- A lift carriage parks low in the back of a mobile robot. This piece lines the space it sinks into, closes off the electrics below and carries the edge of the rear cover.
- Datum: floor under the drive axle; x across, y back, z up.
- It rests on two frame plates, x ±222 to ±230, top at z 170, with M5 threads at x ±226, y 140, 250 and 520.
- The carriage reaches x ±262 and y 545. On its buffers its lowest point is z 177, the soft underside of safety edges that stop it on a hand. Fingers must not be trapped: 25 clear at the sides and back.
- The rear cover's underside lies at z 255; M5 screws at x ±310, y 440 and 555.
- Ahead, a service lid rests on it as far back as y −10; M5 screws at x ±180, y −25.
- Side covers begin at x ±356.
- Beside the well, the spring caps of the drive wheels begin at x ±289.25, y 106 to 200, z 215 to 225.
- On the mast ahead, the duct of a cable chain ends at y −45.
- It bears only the covers. 200 a year.

This is a folded tray with shoulders, so bent sheet is the natural choice: DC01, 2 thick, cut and bent from one blank. The floor lies straight on the frame plates, its top at z 172, which leaves 5 under the carriage when it sits on its buffers. The side walls stand at x ±287, exactly 25 from the carriage, and the back wall at y 575 leaves 30.

Folding scatters by about 0.5 a side, and the screws have 0.25 of play in their holes. Together they could take 0.75 of the 25, or press a wall against the spring caps, which stand only 0.25 outside it. So the inside of each side wall is toleranced 287 +1.25/+0.25 from the middle between the screw rows. That takes the scatter and the play, and keeps at least 25.

At the upper limit, with the play, a wall's outer face comes to x ±290.5, past the caps' edges at x ±289.25. The caps' designer is asked to cut these back by 2, to x ±291.25, which leaves at least 0.75. That cut is still open. The tray isn't to be made until it is settled, as it would jam between the caps.

At the top the sides fold outward into ledges at z 255, where the rear cover lies on them. They end at x 354, 2 short of the side covers. The walls are folded to the middle of their tolerance, 0.75 further out than drawn. So the blank needs 0.75 more floor and 0.75 less ledge on each side, which keeps the ledges' ends and screw holes where they are drawn.

Two millimetres is too thin for an M5 thread, so clinch nuts take the screws of cover and lid. The back wall stops 4 short of each side wall. Those corners stay open, which saves welding and lets a little dust through.

CAD program (build123d, mm):

```python
"""Centre deck. The well in which the carriage parks, with a ledge on each side for the covers."""

import math
from build123d import *

SKIN = 3
SEAM = 2
REAR_DECK = 258
SIDE_RETURN_X = 356
WEB_X = 222
WEB_T = 8
WEB_TOP = 170
WELL_X, WELL_END, DECK_T = 287, 575, 2  # the carriage clears the well by 25, the finger gap of ISO 13854; the side walls are toleranced 287 +1.25/+0.25 to keep it
LID_Z = WEB_TOP + DECK_T
LID_SCREWS = [(x, -25) for x in (-180, 180)]
DECK_SCREWS = [(WEB_X + WEB_T / 2, y) for y in (140, 250, 520)]
REAR_COVER_SCREWS = [(310, 440), (310, 555)]
DUCT_END_Y = -45
CLEAR = {3: 3.4, 4: 4.5, 5: 5.5, 6: 6.6, 8: 9, 10: 11, 12: 13.5}
CLINCH = {4: 5.4, 5: 6.4, 6: 8.7}  # holes for clinch nuts, which give thin sheet its threads
UP = (0, 0, 1)
SIDES = (1, -1)
UNDER = (Align.CENTER, Align.CENTER, Align.MAX)
CUT = Mode.SUBTRACT


def outline(corners):
    """A face through corners (x, y), or (x, y, radius) where one is rounded."""
    stops = []
    for before, here, after in zip(corners[-1:] + corners[:-1], corners, corners[1:] + corners[:1]):
        at = Vector(here[:2])
        if len(here) < 3 or not here[2]:
            stops.append([at])
            continue
        a, b = (Vector(before[:2]) - at).normalized(), (Vector(after[:2]) - at).normalized()
        half = math.acos(a.dot(b)) / 2
        leg = here[2] / math.tan(half)
        stops.append([at + a * leg, at + (a + b).normalized() * (here[2] / math.sin(half) - here[2]), at + b * leg])
    edges = []
    for here, after in zip(stops, stops[1:] + stops[:1]):
        if len(here) == 3:
            edges.append(Edge.make_three_point_arc(*here))
        if (after[0] - here[-1]).length > 1e-6:
            edges.append(Edge.make_line(here[-1], after[0]))
    face = Face(Wire(edges))
    return face if face.normal_at().Z > 0 else -face


def twins(points):
    return [(s * p[0], *p[1:]) for s in SIDES for p in points]


def level(points, z):
    return [(x, y, z) for x, y in points]


def prism(face, plane, start, end, mode=Mode.ADD):
    """Extrudes a face, or a list of corners, from start to end along the plane's normal."""
    face = outline(face) if isinstance(face, list) else face
    extrude(plane.offset(start) * face, amount=end - start, dir=plane.z_dir, mode=mode)


def fold(line, t, plane, start, end, r=None):
    """Bent sheet: one of its faces runs along line, the metal lies to the left, bends have the inner radius r."""
    r, points, near, far = r or t, [Vector(p) for p in line], [], []
    ways = [(b - a).normalized() for a, b in zip(points, points[1:])]
    for at, a, b in zip(points, ways[:1] + ways, ways + ways[-1:]):
        turn, across = a.cross(b).Z, at + Vector(-a.Y - b.Y, a.X + b.X) * (t / (1 + a.dot(b)))
        radii = (0, 0) if abs(turn) < 1e-9 else (r + t, r) if turn > 0 else (r, r + t)
        near.append((at.X, at.Y, radii[0]))
        far.append((across.X, across.Y, radii[1]))
    prism(near + far[::-1], plane, start, end)


def facing(way, points):
    """Places whose z axis points along way."""
    return [Plane(p, z_dir=way).location for p in points]


def holes(way, points, d, depth):
    """Holes that start at points, in a face that looks along way."""
    with Locations(*facing(way, points)):
        Cylinder(d / 2, depth, align=UNDER, mode=CUT)


SIDE_VIEW = Plane.YZ  # (y, z), extruded along +x
END_VIEW = Plane.XZ  # (x, z), extruded along -y

ledge, start = REAR_DECK - SKIN, DUCT_END_Y + 5
with BuildPart() as deck:
    side = [(WELL_X + DECK_T, WEB_TOP), (WELL_X + DECK_T, ledge - DECK_T), (SIDE_RETURN_X - SEAM, ledge - DECK_T)]
    fold([(-x, z) for x, z in side[::-1]] + side, DECK_T, END_VIEW, -WELL_END + 4, -start)
    fold([(0, WEB_TOP), (WELL_END + DECK_T, WEB_TOP), (WELL_END + DECK_T, ledge - 1)], DECK_T, SIDE_VIEW, -WELL_X + 4, WELL_X - 4)
    holes(UP, level(LID_SCREWS, LID_Z), CLINCH[5], DECK_T)
    holes(UP, level(twins(DECK_SCREWS), WEB_TOP + DECK_T), CLEAR[5], DECK_T)
    holes(UP, level(twins(REAR_COVER_SCREWS), ledge), CLINCH[5], DECK_T)

result = deck.part
```
